Guide the water to and round the propeller of a pool robot's pump, and keep fingers away from it from below: a 5.6 mm test finger must not pass. Heights are from the tops of the two posts that carry the piece; plan positions are from the pump's axis.

The posts stand at x ±45, y -14, are 9 mm across at the top and take 4.2 mm screws. The propeller is 68 mm across and turns between -19 and -1. Below it stands the motor's round turret, 51.4 mm across at -61 and narrowing by 0.7° a side up to -45; a seal's boss above it ends at -38. Behind the axis, a cover leaves a radius of 39 mm from -21 up. A separate guard lies on top, held by the same screws. The flow is up to 250 L/min of chlorinated water, and it comes from all sides. One per robot, 20,000 a year.

The propeller needs a close bore, and the turret already stands on its axis, so I centre the duct on both turret and posts. The bore is 71 mm at its rim and 70 mm at its mouth, which leaves 1 to 1.5 mm round the blades.

Below the mouth a cone narrows to a ring 6 mm high that fits the turret with 0.15 mm all round. The cone has 32 slots, at most 5.3 mm wide, so the test finger stays out. They open about 32 × 4.4 × 33 = 4,600 mm², more than the bore's 3,850 mm², so the cage does not throttle the pump.

Two ears 3 mm thick lie on the posts. Shallow collars round the posts' heads locate them, and the guard's screws pass through 4.6 mm holes.

The loads are small, so moulded ABS will do. All slots run along the mould's pull, and core and cavity meet in them without slides. Toward the outside, where the lower half shapes them, the slots' sides close upward by 0.6°. Above the ring, out to a radius of 28.2 mm, only the upper half of the mould can shape them, and sides that closed upward there too would catch it by up to 8.2 × tan 0.6° = 0.09 mm a side. So there they open upward by 0.6° instead. The two slopes cross on a line that runs from just outside the ring's upper edge to just inside the bore's mouth. It leans by 11°, so the mould's halves meet there without scraping along each other. The slots inside it stay under 4.9 mm wide, and the bars between them at least 1.2 mm thick.

CAD program (CadQuery, mm):

```python
"""Pump duct. z = 0 is its upper rim, 3 mm above the posts' tops. A slotted cone guards the inlet and ends in a ring that centres it on the pump's turret.."""

import math
import cadquery as cq

WALL = 3.0  # thickness of the ears
DRAFT = 1.0
PIN_DRAFT = 0.6  # bosses, ribs and core pins
CLEAR = 4.6
BOSS = 9.0
PUMP_Y = -84
DUCT_Z, DUCT_TOP, DUCT_D, DUCT_POSTS = 184, 210, 71, [(s * 45, -98) for s in (1, -1)]
CAGE_Z, CAGE_RING, CAGE_SLOTS = 146, 6, 32  # the cage before the propeller; its slots stop a 5.6 mm finger
BOX_RIM = 104
MOTOR_D = 42
TURRET_D, TURRET_DRAFT = MOTOR_D + 10.4, 0.7


def slope(degrees):
    return math.tan(math.radians(degrees))


def outline(corners, z, inset=0.0):
    """A polygon at height z from corners (x, y), given anticlockwise and moved in by inset."""
    points, moved = [cq.Vector(x, y, z) for x, y in corners], []
    for k, b in enumerate(points):
        before, after = (b - points[k - 1]).normalized(), (points[(k + 1) % len(points)] - b).normalized()
        moved.append(b + cq.Vector(-before.y - after.y, before.x + after.x, 0) * (inset / (1 + before.dot(after))))
    return cq.Wire.makePolygon(moved, close=True)


def pad(corners, start, end, draft):
    """The outline extruded from start to end along z, narrowing by its draft."""
    return cq.Solid.makeLoft([outline(corners, start), outline(corners, end, abs(end - start) * slope(draft))], True)


def peg(point, d, length, draft=PIN_DRAFT):
    """A round boss or core pin: d across at the point, narrowing on its way down."""
    return cq.Solid.makeCone(d / 2, d / 2 - length * slope(draft), length, cq.Vector(*point), cq.Vector(0, 0, -1))


CAGE_SEAT = TURRET_D / 2 - (CAGE_Z - BOX_RIM - 2) * slope(TURRET_DRAFT) + 0.15  # radius of the cage's ring on the turret


def duct_ears(thickness):
    """Two ears that reach from the duct's wall to its posts."""
    x, y = DUCT_POSTS[0][0], DUCT_POSTS[0][1] - PUMP_Y
    r, tip = DUCT_D / 2 - 1, math.hypot(x, y) + 7
    profile = (
        cq.Sketch()
        .polygon([(r, -6.6), (tip, -6.6), (tip, 6.6), (r, 6.6), (r, -6.6)])
        .vertices(">X")
        .fillet(6)
    )
    return (
        cq.Workplane("XY")
        .placeSketch(profile)
        .extrude(-thickness, taper=DRAFT)
        .rotate((0, 0, 0), (0, 0, 1), math.degrees(math.atan2(y, x)))
        .mirror("YZ", union=True)
    )


r, mouth, foot = DUCT_D / 2, DUCT_Z - DUCT_TOP, CAGE_Z - DUCT_TOP
seat, neck = CAGE_SEAT, foot + CAGE_RING
posts = [(x, y - PUMP_Y) for x, y in DUCT_POSTS]

duct = duct_ears(WALL)
for x, y in posts:  # collars over the posts
    duct = duct.union(peg((x, y, -WALL), BOSS + 3.6, 2.5, DRAFT).cut(peg((x, y, -WALL), BOSS + 0.5, 3, -5)))
duct = duct.cut(peg((0, 0, 0), DUCT_D + 2, 9))

wall = (
    cq.Workplane("XZ")
    .polyline([
        (seat + 0.5, foot), (seat + 2.2, foot), (seat + 2.3, neck), (r + 1.8, mouth), (r + 2.3, 0),
        (r, 0), (r - 0.5, mouth), (seat - 0.07, neck), (seat, foot + 0.8),
    ])
    .close()
    .revolve(360, (0, 0, 0), (0, 1, 0))
)
duct = duct.union(wall)

inner, ring, outer = ((radius, radius * slope(180 / CAGE_SLOTS) - 0.7) for radius in (seat - 1, seat + 2.4, r + 3))
waist = ring[1] - 0.05  # the two slopes of a slot's sides cross just inside the bore's mouth
upper = pad([(inner[0], -inner[1]), (ring[0], -ring[1]), (outer[0], -waist), (outer[0], waist), ring, inner], neck, mouth, -PIN_DRAFT)  # shaped by the mould's upper half
lower = pad([(ring[0], -ring[1]), (outer[0], -outer[1]), outer, ring], neck, mouth, PIN_DRAFT)  # shaped by its lower half
for slot in (upper, lower):
    duct = duct.cut(cq.Workplane("XY").polarArray(0, 0, 360, CAGE_SLOTS).eachpoint(slot))

duct = duct.copyWorkplane(cq.Workplane("XY")).pushPoints(posts).hole(CLEAR)

result = duct
```
